Nine cables and hoses, bundled to 38 mm, rise through the middle of a robot's turning base. They twist by up to 180° each way and rub on whatever surrounds them. Please design the liner that protects them.

Measured down from the top of the steel hub: the hub's bore is 50 mm and 173 mm long, with a 0.5 mm chamfer at each end. Below it follows a cast opening of 56 mm, 32 mm long, with a raw edge at its lower end. The liner should cover both as far as it can without standing out below. It goes in from above, after the hub is bolted down, and must stay put without turning. Hub and casting stand still; the cables move, and a cap turns 1 mm above the hub. No oil reaches this bore. We need 1,000 a year.

Cable jackets slide over this wall at every turn of the base, so I choose acetal, which is slippery and needs no grease. It is turned from bar; a moulding tool isn't worth it for one simple tube at 1,000 a year.

The bore is 45 mm, which leaves the 38 mm bundle 7 mm to shift as it twists. Both its ends are chamfered, so no sharp edge meets a jacket.

The length is 202 mm of the 205 available. The lower end thus stops 3 mm short of the casting's edge.

Two O-rings 47 x 1.5 in the top 30 mm hold the tube. Its outside is 49.5 mm over the whole length and drops freely into the 50 mm bore, so the rings drag only over the last 28 mm of travel. They stand out to 50.6 mm, and the hub's chamfer, which opens to 51 mm, leads them in. The wall is about 2.3 mm.

A light press in the bore wouldn't keep the tube in place. Across 50 mm, acetal shrinks about 0.005 mm more than steel for each °C, so a press of 0.08 mm is gone after some 16 °C of cooling, and sooner as the acetal creeps. The tube can then turn, or drop out below. The rings' grooves are 2.1 mm wide and 47.6 mm across the floor. The bore squeezes the rings by 20%, of which 40 °C of cooling takes only about a third, and they hold the 95 g tube cold or warm. Under them 1.3 mm of wall is left.

CAD program (build123d, mm):

```python
"""Cable tube; z points up, and the top of the hub lies at z = 255."""

import math
from typing import NamedTuple
from build123d import *

LEAD_IN = 0.5
CENTRE_HOLE = 2.2
BACKLASH = 0.01
HOB_R, NECK_FILLET = 30, 1
PITCH = {3: 0.5, 4: 0.7, 5: 0.8, 6: 1, 8: 1.25, 10: 1, 12: 1.75, 16: 1.5, 30: 1.5}  # M10, M16 and M30 are the fine threads of plugs and glands


def polar(r, angle):
    return r * math.cos(math.radians(angle)), r * math.sin(math.radians(angle))


class Round(NamedTuple):
    """A turned shape: its outer and inner steps as (diameter, from z, to z), the ends that have a centre hole, the grooves
    of its circlips or O-rings, and the neck in which the hob runs out, as (diameter, z of the teeth's end, the way to the shank)."""
    outer: list
    inner: list = []
    centres: list = []
    grooves: list = []
    neck: tuple = ()


HUB_TOP = 255
TURNTABLE_BORE = 50
TUBE_GROOVE = (47.6, 2.1)  # floor diameter and width, for an O-ring 47 x 1.5; two of them hold the tube in the hub
CABLE_TUBE = Round([(TURNTABLE_BORE - 0.5, 53, HUB_TOP)], [(45, 53, HUB_TOP)],
                   grooves=[(TUBE_GROOVE[0], z, z + TUBE_GROOVE[1]) for z in (HUB_TOP - 28, HUB_TOP - 8)])  # an acetal liner for the harness


def rounded(*corners):
    """A polygon of corners (x, y) or (x, y, radius)."""
    points, arcs = [Vector(c[:2]) for c in corners], []
    for k, corner in enumerate(corners):
        here, radius = points[k], corner[2] if len(corner) > 2 else 0
        back, on = (points[k - 1] - here).normalized(), (points[(k + 1) % len(points)] - here).normalized()
        half = math.acos(back.dot(on)) / 2
        leg, rise = radius / math.tan(half), radius / math.sin(half) - radius
        arcs.append([here + back * leg, here + (back + on).normalized() * rise, here + on * leg] if radius else [here])
    return joined(arcs)


def joined(arcs):
    edges = []
    for arc, following in zip(arcs, arcs[1:] + arcs[:1]):
        if len(arc) == 3:
            edges.append(Edge.make_three_point_arc(*arc))
        if (following[0] - arc[-1]).length > 1e-6:
            edges.append(Edge.make_line(arc[-1], following[0]))
    return Face(Wire(edges))


def oblong(x0, x1, y0, y1, r=0):
    return rounded((x0, y0, r), (x1, y0, r), (x1, y1, r), (x0, y1, r))


def slab(sketch, z0, z1, at=Location(), top=0, bottom=0, taper=0, mode=Mode.ADD):
    """Extrudes a sketch from z0 to z1 of the frame `at`, and rounds its top and bottom edges."""
    with BuildPart() as block:
        extrude(Pos(0, 0, z0) * sketch, amount=z1 - z0, dir=(0, 0, 1), taper=taper)
        for radius, end in ((top, -1), (bottom, 0)):
            if radius:
                fillet(block.edges().group_by(Axis.Z)[end], radius)
    add(at * block.part, mode=mode)


def spun(*corners, at=Location()):
    """The solid that corners (r, z) or (r, z, radius) sweep about z."""
    return at * Solid.revolve(Rot(90, 0, 0) * rounded(*corners), 360, Axis.Z)


def contour(steps, inner=False):
    """The (r, z) line along turned steps, with a lead-in on each outside corner that stands out by more than 0.9."""
    way, line = (-1 if inner else 1), []
    for k, (d, z0, z1) in enumerate(steps):
        ends = []
        for neighbour, z, inward in ((k - 1, z0, 1), (k + 1, z1, -1)):
            drop = way * (d - steps[neighbour][0]) / 2 if 0 <= neighbour < len(steps) else 2
            c = min(LEAD_IN, (z1 - z0) / 4) if drop > 2 * LEAD_IN - 0.1 else 0
            ends.append(([(d / 2 - way * c, z), (d / 2, z + inward * c)] if c else [(d / 2, z)])[::inward])
        line += ends[0] + ends[1]
    return line


def neck_arcs(shape):
    """Three points (r, z) on each of a neck's arcs: the fillet under the teeth, and the hob's way out to the shank."""
    d, z, way = shape.neck
    arc = lambda r, angles: [Vector(d / 2 + r - u, z + way * (NECK_FILLET + v)) for u, v in (polar(r, a) for a in angles)]
    return arc(NECK_FILLET, (-90, -45, 0)), arc(HOB_R, (0, 13, 26))


def turned(shape):
    """Revolves a Round; a bore that ends inside it has a flat floor."""
    z0, z1 = shape.outer[0][1], shape.outer[-1][2]
    end = lambda z, inward: [(0, z + inward * CENTRE_HOLE), (CENTRE_HOLE * math.tan(math.radians(30)), z)] if z in shape.centres else [(0, z)]
    add(spun(*end(z0, 1), *contour(shape.outer), *end(z1, -1)[::-1]))
    if shape.inner:
        bore, (d0, a, _), (d1, _, b) = contour(shape.inner, inner=True), shape.inner[0], shape.inner[-1]
        bore = bore if a == z0 else [(d0 / 2, a), *bore[2:]]
        bore = bore if b == z1 else [*bore[:-2], (d1 / 2, b)]
        add(spun((0, a), *bore, (0, b)), mode=Mode.SUBTRACT)
    for d, a, b in shape.grooves:
        add(spun((d / 2, a), (d, a), (d, b), (d / 2, b)), mode=Mode.SUBTRACT)
    if shape.neck:
        corner, arc = neck_arcs(shape)
        rim = [[Vector(shape.neck[0], arc[-1].Y)], [Vector(shape.neck[0], corner[0].Y)]]
        add(Solid.revolve(Rot(90, 0, 0) * joined([corner, arc, *rim]), 360, Axis.Z), mode=Mode.SUBTRACT)


def tooth_gap(module, teeth, shift, pressure_angle, backlash):
    """The space between two involute teeth, on the x axis."""
    angle, r = math.radians(pressure_angle), module * teeth / 2
    base, root, tip = r * math.cos(angle), r - module * (1.25 - shift), r + module * (1 + shift)

    def flank(q, side):
        roll = math.acos(min(base / q, 1))
        half = (module * (math.pi / 2 - 2 * shift * math.tan(angle)) + backlash) / (2 * r) + math.tan(roll) - roll - math.tan(angle) + angle
        return Vector(q * math.cos(half), side * q * math.sin(half))

    start, end = max(base, root), tip + 0.1 * module
    low, high = ([flank(q, side) for q in (start, start + 0.4 * (end - start), end)] for side in (-1, 1))
    floor = [[flank(root, 1)], [flank(root, -1)]] if root < base - 0.02 else []
    return joined([low, [Vector(end + 0.2 * module, 0)], high[::-1], *floor])


def toothed(shape, gear):
    """The step of a Round that carries the teeth."""
    return next(s[1:] for s in shape.outer if s[0] == gear.tip)


def spur_teeth(shape, gear):
    z0, z1 = toothed(shape, gear)
    gap = Solid.extrude(Pos(0, 0, z0 - 0.5) * tooth_gap(*gear, BACKLASH), (0, 0, z1 - z0 + 1))
    add([Rot(0, 0, 360 * (k + 0.5) / gear.teeth) * gap for k in range(gear.teeth)], mode=Mode.SUBTRACT)


def keyway(d, key, z0, z1):
    slab(oblong(-keyway_depth(d, key), 0, -key.width / 2, key.width / 2), z0 - 1, z1 + 1, mode=Mode.SUBTRACT)


def keyway_depth(d, key):
    return d / 2 + key.height - key.sunk + 0.3


def pilot(cut):
    """Diameter and depth of the drilled hole under a thread or a reamed hole."""
    if cut.kind == "tap":
        return round((cut.d - PITCH[cut.d]) * 20 + 0.01) / 20, cut.depth + 2 * PITCH[cut.d]
    return (round(cut.d) - (0.2 if cut.d <= 13 else 0.25), cut.depth + 0.5) if cut.kind == "ream" else (cut.d, cut.depth)


def removed(cut):
    r, top = cut.d / 2, cut.over + 0.01
    if cut.sketch:
        return cut.at * Solid.extrude(Pos(0, 0, -cut.depth) * cut.sketch, (0, 0, cut.depth + top + 0.1))
    if cut.kind == "pocket":
        return spun((0, top), (r, top), (r, -cut.depth), (0, -cut.depth), at=cut.at)
    if cut.kind == "seat":
        return spun((0, top), (r + LEAD_IN + top, top), (r, -LEAD_IN), (r, -cut.depth), (0, -cut.depth), at=cut.at)
    if cut.kind == "spigot":
        return spun((r - LEAD_IN - top, top), (r, -LEAD_IN), (r, -cut.depth), (cut.cored / 2, -cut.depth), (cut.cored / 2, top), at=cut.at)
    d, depth = pilot(cut)
    step = [(r, -cut.depth), (d / 2, -cut.depth)] if d < cut.d else []
    return spun((0, top), (r, top), *step, (d / 2, -depth), (0, -depth - 0.3 * d), at=cut.at)


def machine(cuts):
    """Takes faces, bores and holes out of the part that is being built."""
    for kinds in (("face",), ("pocket", "slot", "groove"), ("seat", "spigot"), ("drill", "ream", "tap")):
        if tools := [removed(cut) for cut in cuts if cut.kind in kinds]:
            add(tools, mode=Mode.SUBTRACT)


shape = CABLE_TUBE
cuts = ()
gear = None
key = None

with BuildPart() as part:
    turned(shape)
    if gear:
        spur_teeth(shape, gear)
    if key:
        keyway(shape.inner[0][0], key, *shape.inner[0][1:])
    machine(cuts)

result = part.part
```
